At both ends of a cable chain, two flexing cables have to be held fast, so that bending in the chain never works on their connectors. The same part should serve at every place, in pairs: 1,600 a year.

Measured across the chain from its centre line:
- cables of 6 mm diameter, centres at −7.5 and +0.5 mm;
- M3 screws at ±14 mm, which also hold the chain's end bracket;
- side walls of the bracket at ±19.85 mm at the chain's moving end, and at ±22 mm at its fixed end.

The bracket's foot is 10 mm long in the cable's direction. Above it there is 21 mm of height under the screw heads. Chain and cables pull with about 17 N when the carriage jerks. The jackets are soft and must not be cut. Dry air, constant movement nearby.

Two equal halves close on the cables like a split block. Each has two grooves of 3 mm radius, cut 2.7 mm deep. Closed, they leave 5.4 mm for a 6 mm cable, so the jacket is squeezed by 0.6 mm and held by friction.

The cables lie off centre, so the grooves do too, at the cables' own places. Turned over about its long axis, the same part fits as the other half.

Each half is 38 mm long, which goes between the narrower bracket's walls with 0.85 mm on each side, 10 mm wide like the bracket's foot, and 7 mm thick. A pair is 14 mm high, inside the 21 mm. The M3 screws pass through 3.4 mm holes and clamp bracket and cables together.

Acetal is smooth against the jackets and mills cleanly. The straight grooves need only one cut each, before their edges are rounded. Left sharp, the edges at the grooves' ends would press 0.3 mm into the soft jackets and could cut them. So the grooves' edges are rounded by 0.5 mm, at both ends and along the sides, and so is the rim of the face where the halves meet. At the ends the rounding falls away by more than the 0.3 mm, so the jacket is clear of the groove before it reaches the end face.

CAD program (CadQuery, mm):

```python
"""Cable grip. Two of these clamp both cables at each end of the chain"""

import cadquery as cq

CLEAR = {2.5: 2.9, 3: 3.4, 4: 4.5, 5: 5.5, 6: 6.6}
CHAIN_Z = 32
END_SCREW_Z = 14
GRIP, GRIP_SQUEEZE, GRIP_EDGE = (10, 38, 7), 0.3, 0.5
CABLE = 6
CABLES_Z = 28.5
CABLE_PITCH = 8


def cable_grooves():
    """Along a grip. Its y runs opposite to the brief's measure, so the grooves lie at +7.5 and -0.5."""
    return [CHAIN_Z - CABLES_Z + v for v in (-CABLE_PITCH / 2, CABLE_PITCH / 2)]


grooves = (
    cq.Workplane("YZ")
    .pushPoints([(y, GRIP[2] + GRIP_SQUEEZE) for y in cable_grooves()])
    .circle(CABLE / 2)
    .extrude(GRIP[0], both=True)
)

grip = (
    cq.Workplane("XY")
    .box(*GRIP, centered=(True, True, False))
    .cut(grooves)
    # Spares the jackets: rounds the grooves and the upper face, all but the four lower and four upright edges
    .edges("not (<Z or |Z)")
    .fillet(GRIP_EDGE)
    .copyWorkplane(cq.Workplane("XY", origin=(0, 0, GRIP[2])))
    .pushPoints([(0, -END_SCREW_Z), (0, END_SCREW_Z)])
    .hole(CLEAR[3])
)

result = grip
```
